The front panel of a serving robot is also its bumper: it floats on soft strips 3 mm outside the robot's skirt and trips a switch when it is pushed in by 1.5 mm, and four of these guides keep it from coming off. Each works through a round hole in the 3 mm skirt wall, 58 degrees round from the front, and is screwed from inside to an M4 nut on the panel, whose end stands 2.2 mm outside the skirt's outer face at the lower two places and 3.2 mm outside it at the upper two. One design must serve all four places, slide without sticking when the panel is pushed straight back, and need no grease; 4,000 a year.

A push straight back meets this guide at an angle. At 58 degrees, the 1.5 mm that trips the switch carries it 1.3 mm sideways, so it needs play across as well as along its axis. I give it a 9 mm shank for a 13 mm hole, with 2 mm all round, which is used up only after a push of 2.4 mm.

Behind the skirt sits a head of 19 mm. Even with the shank against one side of the hole, the head still overlaps the far edge by 1 mm.

The shank is 7.5 mm long and bears on the nut, so the screw can be tightened while the panel stays free. That puts the head about 2 mm behind the wall at the lower places and 1 mm at the upper ones, and one length serves both. Tighten the screw to 0.5 N m only, with thread locker of a grade that does not craze the ABS of panel and skirt. That torque pulls with about 625 N and presses the acetal on the nut's end, 7 mm across, with 28 MPa. The 3 N m that a steel M4 screw can take would make it 165 MPa, and acetal yields at about 65.

Acetal slides on the skirt's wall without grease. The guide is turned from rod in one clamping, with a 4.5 mm bore for the screw and a 0.5 mm chamfer that leads it into the hole.

The part in build123d (millimetres):

```python
"""Panel guide."""

from functools import cache
from build123d import *

GUIDE_D = 9
GUIDE_L = 7.5
GUIDE_HEAD = (19, 1.5)
CLEAR = {2.5: 2.9, 3: 3.4, 4: 4.5, 5: 5.5, 6: 6.6, 8: 9}  # ISO 273 medium clearance holes


def turned(profile):
    """A round piece from its half section (radius, z)."""
    with BuildPart() as piece:
        with BuildSketch(Plane.XZ):
            Polygon(*profile, align=None)
        revolve(axis=Axis.Z)
    return piece.part


@cache
def make_panel_guide():
    """Screwed to the front panel through a hole in the skirt, behind which its head catches; z = 0 is the head's underside."""
    (rim, head), shank, bore = (GUIDE_HEAD[0] / 2, GUIDE_HEAD[1]), GUIDE_D / 2, CLEAR[4] / 2
    return turned([(bore, -GUIDE_L), (shank - LEAD_IN, -GUIDE_L), (shank, LEAD_IN - GUIDE_L), (shank, 0), (rim, 0), (rim, head), (bore, head)])


LEAD_IN = 0.5

result = make_panel_guide()
```
